We need a housing that joins the two stages of a planetary gearbox and holds the output shaft's rear bearing. Zero is the seam with the front housing; plus is towards the motor.

- Front housing: 220 square, recess 164 x 9.5 deep, eight M8 threads on 186 at 11 degrees either side of the diagonals, two 8 mm dowels on 196 at 0 and 180 degrees.
- A carrier of 148 turns inside up to +3.
- Bearing cup 130 x 26, wide face at +9, loaded with 22 kN radially and 26 kN towards the front.
- Fixed ring gear, 159.96 outside, from +61, held against 320 N m (960 in an emergency stop) by four 6 mm dowels on 149, on the diagonals.
- Rear cover at +85.5: 180 square, four M8 on 178, 21 degrees before the diagonals; two 8 mm dowels 21 degrees after two opposite ones.

M16 heads on a 250 circle must stay reachable. Grease is filled here. It gets hosed; 300 a year.

Round seats on one axis make this a turned part. I start from bored bar in stainless 420, which stands the hosing, then mill the outside and grind spigot and seats.

The spigot is 163.96, with a groove for a 2.5 cord. The cup seat is 129.96 and rests on a shoulder 5 thick. 26 kN shears that shoulder with 26,000 / (π x 130 x 5) = 13 MPa.

Outside, the 220 flats taper to 180 between +26.5 and +45.5, to meet the cover. Corner grooves of R16 leave room for the M16 heads, and shorter scallops of R13 follow on a 215 circle.

The eight joint screws go in from the rear, in counterbores 29.5 deep, so the cover hides their heads. On the 186 circle a counterbore of 14 leaves 2 of wall to the corner.

Dowels are pressed into this piece, in holes 0.02 under size. An M12 x 1.5 plug hole in the top flat leads to the grease room, which has a bore of 136.

The model, in FreeCAD:

```python
"""Middle housing.

Names that end in _at or _end are stations: millimetres from the output shaft's tip toward the motor.
The solid's z = 0 is the spigot's front end, station 222, and +z is toward the motor; the seam, the brief's zero, is at z = 9.
"""

import math
import FreeCAD as App
import Part
from FreeCAD import Vector

flats = 220
body_corner_d = 249
small_flats, small_corner_d = 180, 204
edge = 0.5
seam_at = 231
taper_at = 257.5
small_at = 276.5
cover_at = 316.5
bolt_circle, groove_r = 250, 16
scallop_circle, scallop_r, scallop_sweep_r = 215, 13, 105
corner_angles = [45 + 90 * k for k in range(4)]
cup_seat = 0.04
dowel_fit = 0.02
slip = 0.04
lead = 1
end_gap = 1  # between shoulders of members that have bearings of their own, so that no stack of tolerances loads them
rear_bearing_d, rear_bearing_cup_width = 130, 26  # ISO 355 T7FC 065, steep for the thrust: C = 194 kN, load centre 44 from the cup's wide face
cord_groove_depth = 2
cord_groove_width = 3.3
joint_screw_d, joint_screw_length = 8, 70  # ISO 4762, class 12.9; 40 N m, with thread locker
joint_screw_drill, joint_screw_clear_d, joint_screw_counterbore_d = 6.8, 9, 14
engagement, tap_depth, drill_depth = 14, 17, 21
dowel, ring_dowel = (8, 7.8, 12), (6, 5.8, 9)  # ISO 2338: diameter, drill and hole depth
plug_d = 12
plug_drill = 10.5
plug_tap_depth = 13
sun_teeth = 22
planet_teeth = 33
ring_teeth = sun_teeth + 2 * planet_teeth
first_window_at = 292
second_module = 1.75
middle_at = 222
front_cord_at = 226
rear_cheek_end = 234
rear_bearing_at = 240
fill_plug_at = 284
front_spigot_d, first_ring_d = 164, 160
joint_circle, joint_angles = 186, [a + side * 11 for a in corner_angles for side in (-1, 1)]
cover_offset = 21
cover_circle, cover_angles = 178, [a - cover_offset for a in corner_angles]
front_dowel_circle, front_dowel_angles = 196, [0, 180]
rear_dowel_angles, ring_dowel_circle = [a + cover_offset for a in corner_angles[::2]], 149
rear_shoulder_d = 118
cup_root_r = 2
grease_room_d = 136
rear_cup_mouth_at = rear_bearing_at + rear_bearing_cup_width + lead
joint_head_at = seam_at + joint_screw_length - engagement
fill_depth = (small_flats - grease_room_d) / 2 + 2
scallop_pivot = scallop_circle / 2 - scallop_r + scallop_sweep_r
scallop_angle = math.degrees(math.asin((cover_at - small_at) / scallop_sweep_r))


def P(d, z, c=0, r=0):
    """A corner of a turned outline: diameter, station, and its chamfer or radius."""
    return d, z, c, r


def ring_bore(module):
    return module * (ring_teeth - 2)


def drill_point(d, angle=140):
    return d / 2 / math.tan(math.radians(angle / 2))


def polar(radius, degrees):
    return radius * math.cos(math.radians(degrees)), radius * math.sin(math.radians(degrees))


def around(circle, angles):
    return [polar(circle / 2, a) for a in angles]


def outline(origin, *corners):
    """A turned outline, from the output end toward the motor, in the coordinates of the piece that starts at origin."""
    return [P(d, z - origin, c, r) for d, z, c, r in corners]


def groove(d, groove_d, start, end):
    return [P(d, start), P(groove_d, start), P(groove_d, end), P(d, end)]


def cord_groove(spigot_d, middle):
    return groove(spigot_d - slip, spigot_d - 2 * cord_groove_depth, middle - cord_groove_width / 2, middle + cord_groove_width / 2)


def profile(corners):
    """A face from its corners: point, chamfer and radius. Corners with a chamfer or a radius are square."""
    count = len(corners)
    cuts = []
    for i, (point, c, r) in enumerate(corners):
        to_last = (corners[i - 1][0] - point).normalize()
        to_next = (corners[(i + 1) % count][0] - point).normalize()
        cuts.append((point + to_last * (c or r), point + to_next * (c or r)))
    edges = []
    for i, (point, c, r) in enumerate(corners):
        start, end = cuts[i]
        if c:
            edges.append(Part.LineSegment(start, end).toShape())
        if r:
            centre = start + end - point
            middle = centre + (point - centre).normalize() * r
            edges.append(Part.Arc(start, middle, end).toShape())
        edges.append(Part.LineSegment(end, cuts[(i + 1) % count][0]).toShape())
    return Part.Face(Part.Wire(edges))


def turned(outside, *bores):
    """The solid between an outside outline and the bores within it, revolved about z."""
    inside = [p for bore in bores for p in bore] or [P(0, p[1]) for p in (outside[0], outside[-1]) if p[0]]
    corners = inside + outside[::-1]
    section = profile([(Vector(d / 2, 0, z), c, r) for d, z, c, r in corners])
    return section.revolve(Vector(0, 0, 0), Vector(0, 0, 1), 360)


def notch(circle, radius, z, side=50):
    """A square notch in the first corner, with its root rounded about a bolt's place."""
    x, y = polar(circle / 2 + (side / 2 - radius) * math.sqrt(2), corner_angles[0])
    h = side / 2
    return profile([(Vector(x + i * h, y + j * h, z), 0, radius) for i, j in ((-1, -1), (1, -1), (1, 1), (-1, 1))])


def in_corners(shape):
    """Copies of the first corner's shape in all the corners."""
    return [shape.rotated(Vector(0, 0, 0), Vector(0, 0, 1), a - corner_angles[0]) for a in corner_angles]


def blind_hole(d, depth, drill, drilled):
    """A tapped or reamed hole that goes down from z = 0, with its drill's point."""
    return turned([P(0, -drilled - drill_point(drill)), P(drill, -drilled), P(drill, -depth), P(d, -depth), P(d, 0)])


def tapped_hole():
    return blind_hole(joint_screw_d, tap_depth, joint_screw_drill, drill_depth)


def dowel_hole(pin, fit):
    d, drill, hole_depth = pin
    return blind_hole(d + fit, hole_depth, drill, hole_depth + 1)


def at_places(shape, z, places):
    return [shape.translated(Vector(x, y, z)) for x, y in places]


middle_outside = outline(
    middle_at, P(front_spigot_d - slip, middle_at, c=lead), *cord_groove(front_spigot_d, front_cord_at), P(front_spigot_d - slip, seam_at),
    P(body_corner_d, seam_at), P(body_corner_d, taper_at), P(small_corner_d, small_at), P(small_corner_d, cover_at))
middle_inside = outline(
    middle_at, P(ring_bore(second_module), middle_at, c=edge), P(ring_bore(second_module), rear_cheek_end + end_gap),
    P(rear_shoulder_d, rear_cheek_end + end_gap), P(rear_shoulder_d, rear_bearing_at),
    P(rear_bearing_d - cup_seat, rear_bearing_at, r=cup_root_r), P(rear_bearing_d - cup_seat, rear_cup_mouth_at, c=lead),
    P(grease_room_d, rear_cup_mouth_at), P(grease_room_d, first_window_at),
    P(first_ring_d, first_window_at), P(first_ring_d, cover_at, c=lead))

seam, top = seam_at - middle_at, cover_at - middle_at
side = [(flats / 2, 0), (flats / 2, taper_at - middle_at), (small_flats / 2, small_at - middle_at), (small_flats / 2, top)]
housing = turned(middle_outside, middle_inside)

points = [Vector(x, -flats, z) for x, z in side + [(-x, z) for x, z in side[::-1]]]
slab = Part.Face(Part.makePolygon(points + points[:1])).extrude(Vector(0, 2 * flats, 0))
housing = housing.common(slab)
housing = housing.common(slab.rotated(Vector(0, 0, 0), Vector(0, 0, 1), 90))

housing = housing.cut(in_corners(notch(bolt_circle, groove_r, 0).extrude(Vector(0, 0, top))))
pivot = Vector(*polar(scallop_pivot, corner_angles[0]), top)
scallop = notch(scallop_circle, scallop_r, top).revolve(pivot, Vector(*polar(1, corner_angles[-1]), 0), scallop_angle)
housing = housing.cut(in_corners(scallop))

joint_head = joint_head_at - middle_at
joint_hole = turned([P(joint_screw_clear_d, 0), P(joint_screw_clear_d, joint_head),
                     P(joint_screw_counterbore_d, joint_head), P(joint_screw_counterbore_d, top)])
holes = at_places(joint_hole, 0, around(joint_circle, joint_angles))
holes += at_places(tapped_hole(), top, around(cover_circle, cover_angles))
holes += at_places(dowel_hole(dowel, -dowel_fit), top, around(cover_circle, rear_dowel_angles))
front_dowel_hole = dowel_hole(dowel, -dowel_fit).rotated(Vector(0, 0, 0), Vector(1, 0, 0), 180)
holes += at_places(front_dowel_hole, seam, around(front_dowel_circle, front_dowel_angles))
holes += at_places(dowel_hole(ring_dowel, -dowel_fit), first_window_at - middle_at, around(ring_dowel_circle, corner_angles))
fill_hole = blind_hole(plug_d, plug_tap_depth, plug_drill, fill_depth).rotated(Vector(0, 0, 0), Vector(1, 0, 0), -90)
holes += at_places(fill_hole, fill_plug_at - middle_at, [(0, small_flats / 2)])  # the grease is filled here
housing = housing.cut(holes)

result = housing.removeSplitter()
Part.show(result)
```
